- **Job:** a loose tub in which a restaurant robot brings back 10 kg of dirty dishes. Staff lift it out with both hands and wash it in hot water. 2,000 a year.
- **Datum:** floor midway between the robot's drive wheels, y rearward, in mm.
- **Seat:** floor at z 303, with two round caps on it, 18 across and up to z 304.8, at x ±60, y 175. Guide ribs leave a well of x ±179.5, y 5.5 to 213.5 at z 305, opening 6° a side. Front corners must be tighter than rear ones, because ribs in the rear corners keep out a reversed tub.
- **Surround:** top at z 351; at z 344 its inner faces lie at x ±202.5 and y 236.5. In front, its wall ends lower, at z 342, and the robot's body ends at y -42.
- **Way out:** up about 55, then straight back, under a tray arm whose lowest point is at z 532.
- **Hands:** they can reach only what stands above the surround.
- **Drips:** at the sides and rear, dishwater must land inside the surround, whose floor has drains.

Hot washing, grease and knocks suit polypropylene, moulded 3 mm thick. The tub is a well inside an outer bank, joined at the rim. At the sides and rear the bank drops inside the surround with 0.7 mm of play, and sheds drips from the rim inward of the seat's wall.

The rim is at z 390, so the tub clears the arm easily when lifted by 55. The well is 82 deep. Its walls slope by 6° like the guide ribs, which also frees it from the mould. Its front corners are much tighter than its rear ones, so it fits only one way round. Between the ribs it has 0.5 mm of play a side. Fresh from the wash and 40 K warmer, it is 179 x 0.00015 x 40 = 1.1 mm wider on each side, and stands about 5 mm high until it has cooled.

Each side of the bank has a hand hold 96 long, up to z 378. That leaves 27 mm above the surround for the fingers, and the well steps in by 12 mm behind it to make room for them. Each hand lifts about 50 N of dishes.

Five small feet hold the floor 2 mm off the seat, so it doesn't stick when wet. Over the seat's two caps only 0.2 mm is left, and a laden floor may sag onto them, which does no harm.

The model, in CadQuery:

```python
"""Tub."""

import cadquery as cq

WALL = 3  # of all mouldings
PLATE = 4  # each of the two plates under the tub's seat
FAR = 600
BASE_HALF = 206
BASE_REAR = 240
REAR_R = 95
SKIRT_TOP = 252
BAND_TOP = 351
BAND_SEAM = -42  # the robot's body ends here, in front of the tub
TUB_TOP, TUB_LOW, TUB_FLOOR = 390, 344, 305
TUB_RIM, TUB_SLOPE, TUB_CORNER = 14, 24, 24
TUB_FEET = [(0, 110), *[(s * 120, y) for y in (45, 165) for s in (-1, 1)]]
GRIP_Y, GRIP_L, GRIP_TOP, GRIP_DEEP = 110, 96, 378, 12  # a hand hold in each side of the bank; the well gives way for the fingers
DECK_Z = SKIRT_TOP
PROFILE_H = 40
SPINE_Z = DECK_Z + PLATE
TUB_PLATE_Z = SPINE_Z + PROFILE_H
COLUMN_Z = TUB_PLATE_Z + PLATE
WELL_INSET = 7 + TUB_RIM + 9


def seat_plan(grow, z, front, radius):
    """The rear of the base from above, cut off at the front."""
    x, y = BASE_HALF + grow, BASE_REAR + grow
    return (
        cq.Sketch()
        .push([(0, (front + y) / 2)])
        .rect(2 * x, y - front)
        .reset()
        .vertices(">Y")
        .fillet(REAR_R + grow)
        .reset()
        .vertices("<Y")
        .fillet(radius)
        .reset()
        .moved(cq.Location(cq.Vector(0, 0, z)))
    )


def well_plan(grow, z):
    """The tub's well from above, as wide as it is at its floor."""
    inset = WELL_INSET - grow
    return seat_plan(-inset, z, BAND_SEAM + TUB_SLOPE + inset - 3, TUB_CORNER + grow)


def tub_rim(inset):
    """The tub's outer bank: it stands in the seat, and its front slopes back."""
    grow, front = -4.2 - inset, BAND_SEAM + inset
    return (
        cq.Workplane("XY")
        .placeSketch(
            seat_plan(grow, TUB_LOW - inset, front, 8 - inset),
            seat_plan(grow - 0.3, BAND_TOP + 2 - inset / 4, front + 0.3, 8 - inset),
            seat_plan(grow - 3, TUB_TOP - inset, front + TUB_SLOPE - inset / 3, TUB_CORNER - inset),
        )
        .loft(ruled=True)
        .edges(">Z")
        .fillet(6 - inset)
    )


def tub_well(grow):
    low, depth = TUB_FLOOR + WALL - grow, TUB_TOP - TUB_FLOOR + 10
    side = BASE_HALF - WELL_INSET
    well = (
        cq.Workplane("XY")
        .placeSketch(well_plan(grow, low))
        .extrude(depth, taper=-6)
        .edges("<Z")
        .fillet(16 + grow)
    )
    bays = (
        cq.Sketch()
        .push([(s * (side - GRIP_DEEP + 30), GRIP_Y) for s in (-1, 1)])
        .rect(60 - 2 * grow, GRIP_L + 30 - 2 * grow)
        .reset()
        .vertices()
        .fillet(22 - grow)
        .reset()
    )
    return well.cut(
        cq.Workplane("XY", origin=(0, 0, low - 1)).placeSketch(bays).extrude(depth + 2, taper=6)
    )


def tub_grips():
    """The hand holds, open toward the bank's foot."""
    half, low = GRIP_L / 2, TUB_LOW - 1
    return (
        cq.Workplane("YZ")
        .polyline([
            (GRIP_Y - half - 3, low),
            (GRIP_Y + half + 3, low),
            (GRIP_Y + half, GRIP_TOP),
            (GRIP_Y - half, GRIP_TOP),
        ])
        .close()
        .extrude(FAR, both=True)
        .edges("|X and >Z")
        .fillet(10)
    )


def tub_underside():
    feet = (
        cq.Workplane("XY", origin=(0, 0, COLUMN_Z + WALL))
        .pushPoints(TUB_FEET)
        .circle(4)
        .extrude(TUB_FLOOR - COLUMN_Z - WALL)
    )
    return tub_well(WALL).union(feet)


above = cq.Workplane("XY", origin=(0, 0, TUB_TOP)).box(2 * FAR, 2 * FAR, FAR, centered=(True, True, False))

result = (
    tub_rim(0)
    .cut(tub_rim(WALL))
    .cut(tub_grips())
    .union(tub_underside())
    .cut(above)
    .cut(tub_well(0))
)
```
